We need the body of a two-pole DC motor: it joins the front flange to the rear bell, holds two magnets and returns their flux, 1.3 mWb a pole.

Take z from the front end face and angles from straight down.
- Flange and bell seat on the end faces, 89 mm apart. Each has a spigot of 69.94 mm, 3 mm long.
- A 3 mm dowel stands 4 mm out of the flange at radius 38.1, 90 degrees.
- Magnets: 67.9 mm outside diameter, 68 long, centred on z = 49 at 90 and 270 degrees, bonded.
- Four 3 × 10 grooved pins locate them: at ±19.8 degrees, z = 49, and ±40 degrees, z = 13.5. Their inner ends lie at radius 31.
- Two M5 bolts at radius 31 pass inside and clamp the ends.

Screw heads outside leave 89 mm clear diameter. The torque is 4.2 N m at most. Dry indoor air; 500 a year.

The flux sets the wall. Half a pole's flux, 0.65 mWb, returns each way round, so the piece must be magnetic steel. In S235, 82.55 mm outside and 68 mm inside, the wall is 7.3 mm, and over the magnets' 68 mm it carries 1.3 T. A 5 mm wall would carry 1.9 T, past where mild steel begins to saturate.

I turn it from thick tube. The bore, both registers and the outside are cut in one chucking, so the two ends and the magnets share an axis. The registers are 70 mm and 3.5 deep: 0.06 mm of play on the spigots, and half a millimetre of depth to spare so that the end faces meet. The 68 mm bore leaves a thin glue line behind the magnets.

The dowel's socket, 3.2 mm and 5 deep, sits in the middle of the wall at the register. Four 3 mm holes go through for the pins. The tube is then blackened against rust.

CAD program (CadQuery, mm):

```python
"""Magnet tube."""

import math
import cadquery as cq

EDGE = 0.3  # broken edge
FLANGE_T = 9.5
SPIGOT_H = 3  # both spigots in the tube
DOWEL_R = 38.1
DOWEL_ANGLE = 90
TUBE_D, TUBE_L = 82.55, 89
TUBE_BORE = 68  # the wall carries the magnets' flux back
REGISTER_D, REGISTER_L = 70, SPIGOT_H + 0.5  # takes a spigot at each end of the tube
DOWEL_SOCKET_D, DOWEL_SOCKET = 3.2, 5
MAGNET_L = 68
MAGNET_ARC = 135
STOP_D = 3
STOP_WALL = 0.6
STOP_TIP, END_STOP_ANGLE = 31, 40  # in the tube's underside, at one edge and one end of each magnet
SHEET = 0.5
MOTOR_SHEETS, MOTOR_Z = 104, 32.5
MOTOR_MIDDLE = MOTOR_Z + MOTOR_SHEETS * SHEET / 2
SIDES = (-1, 1)
EDGE_STOP_ANGLE = 90 - MAGNET_ARC / 2 - math.degrees(math.asin(STOP_D / 2 / (STOP_TIP + STOP_WALL)))
TUBE_STOPS = [  # angle, z along the tube
    (side * angle, MOTOR_MIDDLE - FLANGE_T - ahead)
    for angle, ahead in ((EDGE_STOP_ANGLE, 0), (END_STOP_ANGLE, (MAGNET_L + STOP_D) / 2))
    for side in SIDES
]


def polar(radius, angle):
    return radius * math.cos(math.radians(angle)), radius * math.sin(math.radians(angle))


def radial(angle, z):
    """A plane on the axis that faces outward at that angle; its y lies along the motor."""
    return cq.Plane(origin=(0, 0, z), xDir=(*polar(1, angle + 90), 0), normal=(*polar(1, angle), 0))


tube = (
    cq.Workplane("XY")
    .circle(TUBE_D / 2)
    .circle(TUBE_BORE / 2)
    .extrude(TUBE_L)
)
for z in (0, TUBE_L - REGISTER_L):
    tube = tube.cut(cq.Workplane("XY", origin=(0, 0, z)).circle(REGISTER_D / 2).extrude(REGISTER_L))

tube = (
    tube
    .edges("<Z or >Z").chamfer(EDGE)
    .edges(cq.selectors.RadiusNthSelector(0)).chamfer(EDGE)
)

tube = tube.cut(
    cq.Workplane("XY")
    .moveTo(*polar(DOWEL_R, DOWEL_ANGLE))
    .circle(DOWEL_SOCKET_D / 2)
    .extrude(DOWEL_SOCKET)
)
for angle, z in TUBE_STOPS:
    tube = tube.cut(cq.Workplane(radial(angle, z)).circle(STOP_D / 2).extrude(TUBE_D))

result = tube
```
